In a robot wrist, a stainless spindle turns in two angular contact bearings, 80 × 100 × 10 mm. I need the ring that holds their inner rings on the spindle. With the rear bearing's back face as datum, the spindle has an external thread M78 × 1.5 from 2.5 to 11 mm behind it. A motor's case ends 14 mm behind it, stands still and must not be touched; the motor's rotor, 77.6 mm across, turns with the spindle, on its 30 mm tail, and reaches to the shoulder behind the thread, 12 mm behind the datum. The housing round the ring is at least 100 mm in bore and stands still. The bearing's inner ring measures 86.4 mm outside, and its outer ring starts at 86.6 mm. The hand can be pulled outward with 18 kN, all of which passes through your ring. It runs in oil and is tightened from behind, before the motor goes in. Four a year.

What matters is pressing on one bearing ring and not on its neighbour. The nut is 92 mm outside, but its nose tapers to 86 mm over the last 2 mm, so it touches only the inner ring.

It is turned and threaded from hollow 316 bar, the spindle's kind of steel. It is 12 mm long and leaves 2 mm to the motor's case and 4 mm to the housing all round. Its rear face is level with the rotor's, so the thread's rear mouth is chamfered to 79 mm: its crests, 76.4 mm across, would otherwise overlap the rotor's face by 0.6 mm all round, and could touch it.

About 8.5 mm of thread engages. Taking half of that length as metal in shear, 18,000 / (π × 78 × 8.5 × 0.5) = 17 MPa, which is light. The nose bears on the ring with 18,000 / (π × (43² - 40²)) = 23 MPa.

Two 4 mm holes in the rear face, 5 mm deep, take a pin spanner, since there is no room for flats.

A plain thread wouldn't keep the ring from unscrewing as the wrist turns back and forth, and 316 threads seize easily on 316 when they are tightened dry. The ring is therefore set with a low-strength, oil-proof thread lock on degreased threads, with its activator, since stainless steel cures it slowly. It must cure before the oil comes in. Wet, it eases the tightening; cured, it holds the ring.

The model, in CadQuery:

```python
"""Lock ring, set with low-strength thread lock. The rear bearing's back face, the datum, lies at z = 74; z points from the motor to the bearing."""

import cadquery as cq

GEROTOR_L = 60
WRIST_BEARINGS_Z = (74, 124)
LOCK_THREAD = 78

LOCK_SPAN = (GEROTOR_L + 2, WRIST_BEARINGS_Z[0])
# The chamfer at the rear mouth keeps the thread's crests off the motor's rotor.
LOCK_PROFILE = [(LOCK_THREAD / 2, LOCK_SPAN[0] + 0.5), (LOCK_THREAD / 2 + 0.5, LOCK_SPAN[0]), (46, LOCK_SPAN[0]), (46, LOCK_SPAN[1] - 2), (43, LOCK_SPAN[1]), (LOCK_THREAD / 2, LOCK_SPAN[1])]

part = cq.Workplane("XZ").polyline(LOCK_PROFILE).close().revolve(360, (0, 0, 0), (0, 1, 0))
holes = (
    cq.Workplane("XY", origin=(0, 0, LOCK_SPAN[0]))
    .polarArray(42.7, 0, 360, 2)
    .circle(4 / 2)
    .extrude(5)
)

result = part.cut(holes)
```
